- In a hand riveter a rod pulls the jaws shut; this piece pushes them open again when the handles spread.
- It stands round the 7 mm rod, between flats on two cross pins. Datum: the front pin's flat. The rear pin's flat is at 34.0 mm, fixed by the rod's shoulder.
- The rod turns with the tool's head, but the rear pin does not. The two must not be clamped together.
- The front end stands between two ears 9.4 mm apart. Further back is a 10 mm bore, in which the rod wanders up to 0.15 mm off centre.
- Load: 1.05 kN of push, when the user forces the handles apart to free stuck jaws.
- At assembly it should turn the front pin's flat square to the rod.
- Greased inside the tool. 30,000 a year.

A plain tube does the whole job. It is 9 mm outside with a 0.8 mm wall, which leaves 0.2 mm a side round the rod and the same between the ears. In the 10 mm bore it has 0.5 mm a side, more than the rod's wander.

The metal section is 20.6 mm², so the worst push gives 1,050 / 20.6 = 51 MPa. Mild steel S235 is enough, without hardening.

Length is the one size that matters. At 33.75 mm the tube is 0.25 mm shorter than the space between the flats. The rod can then be tightened fully and still turn in the rear pin, while little of the opening movement is lost.

The tube is parted off precision stock and faced at both ends. Square ends spread the push over the flats, and the front one lines up its pin when the tube is slid in. It is blackened and runs in grease.

The model, in CadQuery:

```python
"""Push tube. Round the rod, it drives the jaw case back and frees the jaws."""

from math import radians, tan
import cadquery as cq

OPEN = 15.5
ARM = 14
ARM_LEAD = ARM * tan(radians(OPEN / 2))
HEAD_PIVOT_AT, MAIN_PIVOT_AT = -18.5, 24
CRANK_PIN_AT, CROSS_SHAFT_AT = HEAD_PIVOT_AT + ARM_LEAD, MAIN_PIVOT_AT + ARM_LEAD
CRANK_PIN_D = 10
CRANK_PIN_FLAT = 1.5
SHAFT_D = 12
SHAFT_FLAT = 1
TUBE_D, TUBE_WALL, TUBE_PLAY = 9, 0.8, 0.25
ROD_HEAD_AT = CROSS_SHAFT_AT + SHAFT_D / 2 - SHAFT_FLAT
ROD_SEAT_AT = CRANK_PIN_AT + CRANK_PIN_D / 2 - CRANK_PIN_FLAT
ROD_GRIP = ROD_HEAD_AT - ROD_SEAT_AT
TUBE_L = ROD_GRIP - (SHAFT_D - 2 * SHAFT_FLAT) - TUBE_PLAY

d = TUBE_D - 2 * TUBE_WALL

result = cq.Workplane("XY").circle(TUBE_D / 2).circle(d / 2).extrude(TUBE_L)
```
